**Task:** lead air from a vacuum robot's filter, across the top of its suction head, to the fan.

**Datum:** fan axis and the tops of three chassis posts; x forward, y to the right, heights upward.

- Fan: below the duct, inlet 26 mm across, top face 1.4 mm below the datum; a 2 mm foam ring goes between.
- Dust box: outlet at x −118, y −15 to 38, 2.2 to 8.8 mm high. A foam ring 4 mm wide and 4 mm thick seals against it.
- Posts for 2.2 mm screws at (−114.3, −34.3), (−42, 29.5) and (25, −29).
- Suction head: its top comes within 2.5 mm below the datum.
- Ribs of the top shell: 13.7 mm above the datum.
- An upright plate at the box end, its top edge 1.35 mm below the datum, must be kept from rising.
- A separate cover may be welded on top.
- Suction 3,000 Pa; filtered air.
- 100,000 a year.

The space is wide but very low, so the duct is a flat channel with a 7 mm high passage. I mould it in ABS, open at the top, and leave the cover to be welded on. An enclosed passage of this shape could not release from a mould.

The mouth is 60 mm wide, a little more than the box's outlet. The channel then narrows to 44 mm and ends in a half circle round the fan's inlet, where the floor has a 28 mm hole. The narrowest section is 44 × 7 = 308 mm². That costs some pressure.

The walls are 2.2 mm thick. At 3,000 Pa the floor, taken as a strip across the 60 mm mouth, sees 0.003 × 60²/8 = 1.35 N mm per mm, or 1.7 MPa.

A flange beside and below the mouth gives the foam ring about half of its land. It reaches 1.3 mm below the datum, just above the upright plate, and so holds it down. The ring's upper side must land on the cover, which needs a lip there, 4 mm high from the top of the passage; it then ends 13.2 mm above the datum, 0.5 mm under the ribs. Three ears, 2.5 mm thick, rest on the posts.

Over each ear the upper half of the mould shapes the outside of the wall. If the wall narrowed downward there as it does elsewhere, that would be an undercut of 0.07 mm over 6.7 mm. At those three places I lean it 0.6° the other way, which makes it 2.34 mm thick at its foot. The side edges of each place lean 4°, so that the two halves of the mould shut there without scraping.

The model, in FreeCAD:

```python
"""Duct. Here z runs downward: the brief's datum height is at z = 33.2, and the fan's axis at x = 55, y = -28."""

import math

import FreeCAD as App
import Part
from FreeCAD import Vector


def polar(r, angle, at=(0, 0)):
    return at[0] + r * math.cos(math.radians(angle)), at[1] + r * math.sin(math.radians(angle))


def heading(a, b):
    return math.degrees(math.atan2(b[1] - a[1], b[0] - a[0]))


DRAFT, LEAN = 0.6, 4  # of walls; of edges along which the halves of the mould shut on each other
CLEAR_22 = 2.5
FAN_AT = (55, -28)
FAN_INLET_D = 26
DUCT_X, DUCT_Z, DUCT_WALL, DUCT_MOUTH_Y, DUCT_R = -60.2, (24, 31), 2.2, (-50, 10), 22
DUCT_EARS = [(-59.3, -62.3), (13, 1.5), (80, -57)]
DUCT_SEAL_W = 4


def line(a, b, z):
    return Part.LineSegment(Vector(*a, z), Vector(*b, z)).toShape()


def arc(r, at, z, start, end):
    return Part.makeCircle(r, Vector(*at, z), Vector(0, 0, 1), start, end)


def oblong(x0, x1, y0, y1, z, grow=0):
    x0, x1, y0, y1 = x0 - grow, x1 + grow, y0 - grow, y1 + grow
    corners = [(x0, y0), (x1, y0), (x1, y1), (x0, y1), (x0, y0)]
    return Part.makePolygon([Vector(x, y, z) for x, y in corners])


def slot(a, b, width, z):
    r, along = width / 2, heading(a, b)
    return Part.Wire([
        arc(r, a, z, along + 90, along + 270),
        line(polar(r, along - 90, a), polar(r, along - 90, b), z),
        arc(r, b, z, along - 90, along + 90),
        line(polar(r, along + 90, b), polar(r, along + 90, a), z),
    ])


def narrowing(z0, z1, draft):
    """What each side moves inwards between z0 and z1."""
    return abs(z1 - z0) * math.tan(math.radians(draft))


DUCT_BACK_Z = DUCT_Z[1] + DUCT_WALL


def duct_outline(z, grow, mouth=DUCT_X):
    (x, y), r, (y0, y1) = FAN_AT, DUCT_R + grow, DUCT_MOUTH_Y
    start, low, high = (mouth, y0 - grow), (x, y - r), (x, y + r)
    bend, top, end = (-15 + grow / 4, y + r), (-45 + grow / 4, y1 + grow), (mouth, y1 + grow)
    return Part.Wire([
        line(start, low, z),
        arc(r, FAN_AT, z, -90, 90),
        line(high, bend, z),
        line(bend, top, z),
        line(top, end, z),
        line(end, start, z),
    ])


def duct_body(grow, z0, z1, draft=DRAFT, mouth=DUCT_X):
    """The duct's outline from z0 to z1, narrowing by the draft on its way."""
    t = narrowing(z0, z1, draft)
    return Part.makeLoft([duct_outline(z0, grow, mouth), duct_outline(z1, grow - t, mouth + t)], True, True)


def duct_flange(z0, z1):
    sides = (DUCT_X, DUCT_X + 1.8, DUCT_MOUTH_Y[0] - DUCT_SEAL_W, DUCT_MOUTH_Y[1] + DUCT_SEAL_W)
    return Part.makeLoft([oblong(*sides, z0), oblong(*sides, z1, -narrowing(z0, z1, DRAFT))], True, True)


z0, z1 = DUCT_Z
ear_z = DUCT_BACK_Z - 2.5
duct = duct_body(DUCT_WALL, z0, DUCT_BACK_Z)
duct = duct.fuse(duct_flange(z0, z1 + DUCT_SEAL_W - 0.5)).removeSplitter()

ears = [(DUCT_EARS[0], (-50, -46), 5.6), (DUCT_EARS[1], (DUCT_EARS[1][0], -20), 7), (DUCT_EARS[2], FAN_AT, 7)]
for a, b, width in ears:
    duct = duct.fuse(Part.Face(slot(a, b, width, ear_z)).extrude(Vector(0, 0, DUCT_BACK_Z - ear_z)))
duct = duct.removeSplitter()

# over each ear the wall leans the other way, for the upper half of the mould
wall = duct_body(DUCT_WALL, z0, ear_z, -DRAFT)
for a, b, width in ears:
    wider = width + 2 * narrowing(ear_z, z0, LEAN)
    block = Part.makeLoft([slot(a, b, width, ear_z), slot(a, b, wider, z0)], True, True)
    duct = duct.fuse(wall.common(block))
duct = duct.removeSplitter()

pocket = duct_body(0, z0, z1, mouth=DUCT_X - 2)
pocket = pocket.makeFillet(1.1, [e for e in pocket.Edges if e.BoundBox.ZMin > z1 - 0.01])
duct = duct.cut(pocket)

# the fan's inlet, with a lead-in chamfer
r, lead = (FAN_INLET_D + 2) / 2, 0.4
duct = duct.cut(Part.makeCylinder(r, DUCT_BACK_Z - (z1 - 1), Vector(*FAN_AT, z1 - 1)))
duct = duct.cut(Part.makeCone(r, r + lead, lead, Vector(*FAN_AT, DUCT_BACK_Z - lead)))

for at in DUCT_EARS:
    duct = duct.cut(Part.makeCylinder(CLEAR_22 / 2, DUCT_BACK_Z - z0, Vector(*at, z0)))

result = duct.removeSplitter()
Part.show(result)
```
